A 4.0 mm PVC cable leaves the sensor through a 6.5 mm hole in a plastic wall 2.0 mm thick. Design the piece that fills the gap between them.

It must push in from outside and stay there by itself. While liquid resin is poured behind the wall, none may leak past the cable or the hole. In use the cable is bent sideways at the exit and must not chafe or kink over an edge. Straight pulls are taken by the cured resin, not by this piece.

Inside, a circuit board ends 2.0 mm behind the wall. Outside there is 10 mm of length. Two resin holes, 1.8 mm across, have their centres 6.1 mm from the cable's axis and must stay open. The surroundings are wet, -20 to +50 °C. Make it for 100,000 sensors a year, one in each.

Sealing and snapping in both need a material that gives, so the bush is moulded in TPU.

The bore is 3.7 mm and squeezes the 4 mm jacket by 0.15 mm all round. The neck is 6.3 mm, an easy fit in the hole. Two beads on it measure 6.9 mm and are pressed in by 0.2 mm each side, which holds back the resin.

A 7.2 mm barb catches behind the wall, with 0.35 mm of overlap all round. It ends 1.6 mm past it, 0.4 mm short of the board. The barb's back slopes, so the bush strips from its mould without a slide.

Outside, the head is 9.2 mm across and 4 mm long. It bears on the wall and leaves 0.6 mm to the resin holes, or about 0.4 mm where a rib points at them. The bore's mouth has a 0.6 mm radius, so the bent cable meets no edge. The head's outer edge is rounded by 0.8 mm, and two low ribs run along its side.

CAD program (FreeCAD, mm):

```python
"""Cable bush. The head bears on the wall's outer face at z = 0; two beads seal in its hole and the barb catches behind it.
The bore's rounded mouth leads the jacket in, and leaves no edge for it to bend over."""

import math

import FreeCAD as App
import Part
from FreeCAD import Vector

CAP_WALL = 2
HEAD_D = 9.2
HEAD_L = 4
HEAD_ROUND = 0.8
RIB_W, RIB_H, RIB_L, RIB_ANGLE = 0.7, 0.25, 3.3, 115
NECK_D, BEAD_R, BUSH_BORE, BUSH_MOUTH = 6.3, 0.3, 3.7, 0.6
BARB_D, BARB_L, BARB_BACK, BARB_LAND = 7.2, 1.6, 0.3, 0.4
ORIGIN, UP = Vector(0, 0, 0), Vector(0, 0, 1)


def line(*points):
    return Part.makePolygon([Vector(x, 0, z) for x, z in points]).Edges


def arc(x, z, radius, start, end):
    """Arc in the XZ plane about (x, z), between two angles in degrees."""
    angles = [math.radians(a) for a in (start, (start + end) / 2, end)]
    points = [Vector(x + radius * math.cos(a), 0, z + radius * math.sin(a)) for a in angles]
    return [Part.Arc(*points).toShape()]


bore, neck, barb, head = BUSH_BORE / 2, NECK_D / 2, BARB_D / 2, HEAD_D / 2
tip, crest = -CAP_WALL - BARB_L, -CAP_WALL - BARB_BACK  # the barb's back slopes, so that it strips from its mould
low_bead, high_bead = -CAP_WALL * 3 / 4, -CAP_WALL / 4

section = (
    line((bore, tip), (neck, tip), (barb, crest - BARB_LAND), (barb, crest), (neck, -CAP_WALL),
         (neck, low_bead - BEAD_R))
    + arc(neck, low_bead, BEAD_R, -90, 90)
    + line((neck, low_bead + BEAD_R), (neck, high_bead - BEAD_R))
    + arc(neck, high_bead, BEAD_R, -90, 90)
    + line((neck, high_bead + BEAD_R), (neck, 0), (head, 0), (head, HEAD_L - HEAD_ROUND))
    + arc(head - HEAD_ROUND, HEAD_L - HEAD_ROUND, HEAD_ROUND, 0, 90)
    + line((head - HEAD_ROUND, HEAD_L), (bore + BUSH_MOUTH, HEAD_L))
    + arc(bore + BUSH_MOUTH, HEAD_L - BUSH_MOUTH, BUSH_MOUTH, 90, 180)
    + line((bore, HEAD_L - BUSH_MOUTH), (bore, tip))
)
bush = Part.Face(Part.Wire(section)).revolve(ORIGIN, UP, 360)

# The ribs are set on the X axis, then the whole bush is turned to their angle
rib = Part.makeCylinder(RIB_W / 2, RIB_L, Vector(-(head + RIB_H - RIB_W / 2), 0, 0))
bush = bush.fuse([rib, rib.rotated(ORIGIN, UP, 180)]).removeSplitter()

result = bush.rotated(ORIGIN, UP, RIB_ANGLE)
Part.show(result)
```
